Body of a robot's base and shoulder joints; 300 a year. It holds the drive and carries the next link at right angles. Depths in mm from the open neck.

- Neck seal: 200 diameter, 7 wide.
- Gear: case 195, seated at 41, eighteen M6 on 180; body 160, to 85.
- Bearing shield, shrunk in: 159, ending at 99.
- Stator: 115 diameter, 108 to 158, bonded; its leads leave toward the cap.
- Rear rotor bearing: 65 diameter, from 169.5.
- Brake (three M4 on 90) and electronics carrier (M3 at ±9, ±58.5; 3 mm dowels at 0, ±58.5) stand on a face at 181.5.
- Cap: four M4, rim at 238. A circuit board reaching 98 off axis lies beneath, and leads loop 6 beyond its edge.
- Link: 180 spigot, up to 18 long, axis at 125, face 125 off axis, wedged by twelve radial M10 screws.
- Peak moment 1,150 N m; IP54.

Gear, shield, stator and bearing must share one axis. A separate motor sleeve would add a fit between them, so the bell that holds them is cast into the housing. Its bores only get smaller from the neck inward, 200 to 60 mm, and are cut in one set-up.

The shape is hollow and branched, and 300 a year would not pay for die casting tools. It is sand cast in A356 on two cores. The walls are 7 mm, which suits sand. Stress does not set them: the 208 mm branch with its 8 mm wall sees about 5 MPa at 1,150 N m.

The cap end swells to an egg shape, 240 x 218 mm, away from the branch. That makes room for the leads behind the board. A notch in the bell's end lets the motor leads out. The socket's wall is 14 mm thick, enough for the M10 threads. A dimple on the neck marks the zero position.

The part in CadQuery (millimetres):

```python
"""Large housing."""

import math
import cadquery as cq

PITCH = {3: 0.5, 4: 0.7, 5: 0.8, 6: 1, 8: 1.25, 10: 1.5, 12: 1.75, 16: 2}
BOND = 0.06
LEAD_IN, CAST_R = 0.5, 2
BEARING_W = 7
SEAL_W = 5
SHIELD_WEB = 2
BELL_END = 12
SHIELD_STEP, SHIELD_GAP = 1, 1  # its seat is so much narrower than the gear's pilot, and its rim so far behind the gear
SHIM, END_PLAY = 0.5, 0.05  # the shim is picked to leave the rotor this much play


class CARRIER:
    inset, screws, screw, dowel = 6, 18, 3, (3, 10)


O_RING_ROOM = (1.2, 2.2)


class SOCKET_KEY:
    d, proud, ahead, play = 4, 2, 2, 0.1  # a pin in the spigot, `ahead` of the screws, that runs in the socket's keyway


CAP_ANGLE = 30


class ZERO_MARK:
    d, deep, z = 3, 0.6, 4


BRAKE_ANGLES = (0, 120, 240)


class LARGE:
    """One size of joint. z runs from the neck's end to the cap, and the branch points along +x."""

    neck, hood, bulge, step, ledge, rim, wall, boss_high = 106, 109, 22, 42, 10, 238, 7, 16
    axis, reach, branch, blend = 125, 125, 104, 8

    class cap:
        screw, inset, boss = 4, 8.5, 6

    class socket:
        d, deep, screw, count, back = 180, 18, 10, 12, 10

    class gear:
        od, flange, circle, count, screw, length = 195, 16, 180, 18, 6, 30
        body, depth, proud = 160, 44, 32

    class motor:
        od, stack, overhang, rim = 115, 50, 6.5, 2.8

    class brake:
        circle, screw = 90, 4

    bearing, face, seal = (50, 65), 9, (200, 7)

    class notch:
        x, y, wide = 39, 24, 20

    seat = face + gear.proud
    back = seat + gear.depth
    shield = back + SEAL_W + SHIELD_WEB + BEARING_W
    stack = shield + motor.overhang + 2.5
    roof = stack + motor.stack + motor.overhang + 5
    deck = roof + BELL_END
    floor = seat + 3 * gear.screw + 3
    bell = motor.od / 2 + 7


UP = (True, True, False)


def polar(r, angle):
    return r * math.cos(math.radians(angle)), r * math.sin(math.radians(angle))


def circle_of(d, count, first=0):
    return [polar(d / 2, first + 360 * k / count) for k in range(count)]


def corners(wide, high, x=0, y=0):
    return [(x + u * wide / 2, y + v * high / 2) for u, v in ((1, 1), (-1, 1), (-1, -1), (1, -1))]


def broken(points):
    """A closed outline; a third number at a point is the chamfer there."""
    out = []
    for k, p in enumerate(points):
        for q in (points[k - 1], points[(k + 1) % len(points)])[:2 if len(p) > 2 else 1]:
            share = p[2] / math.dist(p[:2], q[:2]) if len(p) > 2 else 0
            out.append((p[0] + (q[0] - p[0]) * share, p[1] + (q[1] - p[1]) * share))
    return out


def turned(points):
    """A round piece about the z axis, from its (r, z) outline."""
    return cq.Workplane("XZ").polyline(broken(points)).close().revolve(360, (0, 0), (0, 1))


def pilot_depth(d, deep):
    return deep + 2.5 * PITCH[d]


def tapped(d, deep):
    """A blind tapped hole, down from z = 0, with the rest of its pilot hole."""
    core, end = (d - PITCH[d]) / 2, pilot_depth(d, deep)
    return turned([(0, 0), (d / 2, 0), (d / 2, -deep), (core, -deep), (core, -end), (0, -end - 0.36 * core)])


def placed(tool, points, z):
    """Copies of a tool at the points, at height z."""
    return (cq.Workplane("XY", origin=(0, 0, z)).pushPoints(points)
            .eachpoint(lambda loc: tool.val().moved(loc), True))


def keyway_depth(s):
    return s.back - SOCKET_KEY.ahead + SOCKET_KEY.d / 2 + 1


def branch_mouth(j):
    """The face of a branch: z points into it, x along the housing."""
    return cq.Plane(origin=(j.reach, 0, j.axis), xDir=(0, 0, 1), normal=(-1, 0, 0))


def socket_screws(j):
    """The threads through a socket's wall."""
    s = j.socket
    hole = cq.Solid.makeCylinder(s.screw / 2, j.branch - s.d / 2 + 2, cq.Vector(0, 0, 0), cq.Vector(-1, 0, 0))
    return (cq.Workplane(branch_mouth(j)).workplane(offset=s.back)
            .polarArray(j.branch + 1, 180 / s.count, 360, s.count)
            .eachpoint(lambda loc: hole.moved(loc), True))


def socket_keyway(j):
    """The keyway in a socket's mouth."""
    s, k = j.socket, SOCKET_KEY
    wide = k.d + k.play
    return (cq.Workplane(branch_mouth(j)).center(s.d / 2, 0)
            .slot2D(2 * k.proud + wide, wide).extrude(keyway_depth(s)))


def socket_bore(j):
    s = j.socket
    section = [(0, -1), (s.d / 2 + LEAD_IN + 1, -1), (s.d / 2, LEAD_IN), (s.d / 2, s.deep), (0, s.deep)]
    return (cq.Workplane("XZ", origin=(j.reach, 0, j.axis))
            .polyline([(-z, r) for r, z in section]).close().revolve(360, (0, 0), (1, 0)))


def egg(j, z, high, inset=0):
    spine = cq.Wire.makePolygon([cq.Vector(x, 0, 0) for x in (-j.bulge / 2, 0, j.bulge / 2)])
    outline = spine.offset2D(j.hood - inset)[0]
    return cq.Workplane("XY").add(outline).toPending().extrude(high).translate((-j.bulge / 2, 0, z))


def cap_screws(j):
    x, y = polar(j.hood - j.cap.inset, CAP_ANGLE)
    return corners(2 * x + j.bulge, 2 * y, -j.bulge / 2)


def opening(j, wall):
    """The egg's inside, less the bosses of the cap screws."""
    z = j.rim - j.boss_high
    bosses = cq.Workplane("XY", origin=(0, 0, z)).pushPoints(cap_screws(j)).circle(j.cap.boss).extrude(j.boss_high)

    def beside_boss(e):
        c = e.Center()
        return (any(math.dist((c.x, c.y), p) < j.cap.boss + 0.01 for p in cap_screws(j))
                and abs(math.hypot(abs(c.x + j.bulge / 2) - j.bulge / 2, c.y) - j.hood + wall) < 0.01)

    return egg(j, z, j.boss_high, wall).cut(bosses).edges("|Z").filter(beside_boss).fillet(7)


def above(part, z):
    """What a part has above the height z."""
    level = cq.Face.makePlane(1000, 1000, cq.Vector(0, 0, z), cq.Vector(0, 0, 1))
    pieces = cq.Workplane(obj=part.val().split(level))
    return cq.Workplane(obj=pieces.solids(">Z").val())


def skin(j):
    """The outside of a housing: round neck, sloping ledge, egg-shaped hood and blended branch."""
    below = 40
    waist = above(cq.Workplane("XY", origin=(0, 0, -below)).cylinder(j.rim + below, j.neck - 3, centered=UP), j.step - j.ledge)
    hood = above(egg(j, -below, j.rim + below), j.step)
    ledge = cq.Solid.makeLoft([part.faces("<Z").val().outerWire() for part in (waist, hood)], True)
    neck = cq.Workplane("XY").cylinder(j.rim, j.neck, centered=UP)
    branch = cq.Workplane("YZ").center(0, j.axis).circle(j.branch).extrude(j.reach)

    def on_branch(p):
        return abs(math.hypot(p.y, p.z - j.axis) - j.branch) < 0.001 and p.x < j.reach - 1

    return (hood.union(cq.Workplane(obj=ledge)).union(neck).union(branch)
            .edges().filter(lambda e: e.geomType() != "LINE" and all(on_branch(e.positionAt(t)) for t in (0.1, 0.5, 0.9)))
            .fillet(j.blend))


def bell(j, top):
    """The bell, which is cast into the housing and carries gear, stator and brake."""
    skirt = j.gear.body / 2 + 7
    body = turned([(0, 0), (skirt + CAST_R + 0.5, 0), (skirt + CAST_R + 0.5, j.floor), (skirt, j.floor), (skirt, j.shield + 4),
                   (j.bell, j.shield + 11), (j.bell, top), (0, top)])
    return (body.edges("%CIRCLE")
            .filter(lambda e: e.radius() < skirt + 1 and 1 < e.Center().z < top - 1)
            .fillet(CAST_R))


def room(j):
    """The cored hollow of a housing."""
    s = j.socket
    hollow = egg(j, j.floor, j.rim - j.boss_high - j.floor, j.wall).union(opening(j, j.wall))
    for radius, length in ((j.branch - j.wall - 1, j.reach - s.deep - 7), (s.d / 2 - 5, j.reach)):
        hollow = hollow.union(cq.Workplane("YZ").center(0, j.axis).circle(radius).extrude(length))
    below = cq.Workplane("XY").box(4 * j.reach, 4 * j.reach, j.floor, centered=UP)
    return hollow.cut(below)


def bores(j):
    """Diameter and end of each machined bore in the bell, from the neck inward. All are cut in one set-up, and the seats are gauged to H7."""
    m, outer = j.motor, j.bearing[1]
    return [(j.seal[0], j.seal[1] + 1), (j.gear.od + 1, j.seat), (j.gear.body + 2 * O_RING_ROOM[0], j.seat + O_RING_ROOM[1]), (j.gear.body, j.back + SHIELD_GAP),
            (j.gear.body - SHIELD_STEP, j.shield), (m.od + BOND, j.stack + m.stack), (m.od - 2 * (m.rim - 1), j.roof), (outer, j.roof + BEARING_W + END_PLAY + SHIM), (outer - 5, j.deck)]


CHAMFERED_BORES = {0: LEAD_IN, 5: LEAD_IN, 7: LEAD_IN}  # seal, stator and bearing have a lead-in; the shield has its own


def bore_outline(j):
    points, start = [(0, -1), (j.neck - 1, -1), (j.neck - 1, 0)], 0
    for k, (d, end) in enumerate(bores(j)):
        points += [(d / 2, start, CHAMFERED_BORES[k]) if k in CHAMFERED_BORES else (d / 2, start), (d / 2, end)]
        start = end
    return points + [(0, j.deck)]


def shell(j):
    """Skin less hollow, with the branch's socket and the threads for the cap."""
    return (skin(j)
            .cut(room(j))
            .cut(socket_bore(j))
            .cut(socket_screws(j))
            .cut(socket_keyway(j))
            .cut(placed(tapped(j.cap.screw, 2.5 * j.cap.screw), cap_screws(j), j.rim)))


def make_housing(j):
    g, b = j.gear, j.brake
    housing = shell(j).union(bell(j, j.deck)).cut(turned(bore_outline(j)))

    gear_hole = tapped(g.screw, gear_thread(j)).rotate((0, 0, 0), (1, 0, 0), 180)
    housing = housing.cut(placed(gear_hole, gear_screws(j), j.seat))

    deck = cq.Workplane("XY", origin=(0, 0, j.deck))
    housing = housing.cut(deck.pushPoints([polar(b.circle / 2, a) for a in BRAKE_ANGLES]).circle(b.screw / 2).extrude(-BELL_END))
    housing = housing.cut(placed(tapped(CARRIER.screw, CARRIER_THREAD), carrier_screws(j), j.deck))
    housing = housing.cut(deck.pushPoints(carrier_dowels(j)).circle(CARRIER.dowel[0] / 2).extrude(-(CARRIER.dowel[1] / 2 + 1)))

    # the motor's leads come straight up through this notch, with their ends on
    notch = (cq.Workplane("YZ", origin=(j.notch.x, 0, 0)).center(j.notch.y, j.roof + BELL_END / 2)
             .slot2D(BELL_END + j.notch.wide, j.notch.wide, 90).extrude(j.bell - j.notch.x))
    return housing.cut(notch).cut(zero_mark(j))


def zero_mark(j):
    """The joint is mastered with this dimple in line with a screw of its socket."""
    return cq.Workplane("XZ", origin=(0, j.neck, ZERO_MARK.z)).circle(ZERO_MARK.d / 2).extrude(ZERO_MARK.deep, both=True)


def carrier_screws(j):
    return corners(CARRIER.screws, 2 * (j.bell - CARRIER.inset))


def carrier_dowels(j):
    return [(0, side * (j.bell - CARRIER.inset)) for side in (-1, 1)]


CARRIER_THREAD = 2.5 * CARRIER.screw


def gear_screws(j):
    return circle_of(j.gear.circle, j.gear.count, 180 / j.gear.count)


def gear_thread(j):
    return j.gear.length - j.gear.flange + 1.5 * PITCH[j.gear.screw]


result = make_housing(LARGE)
```
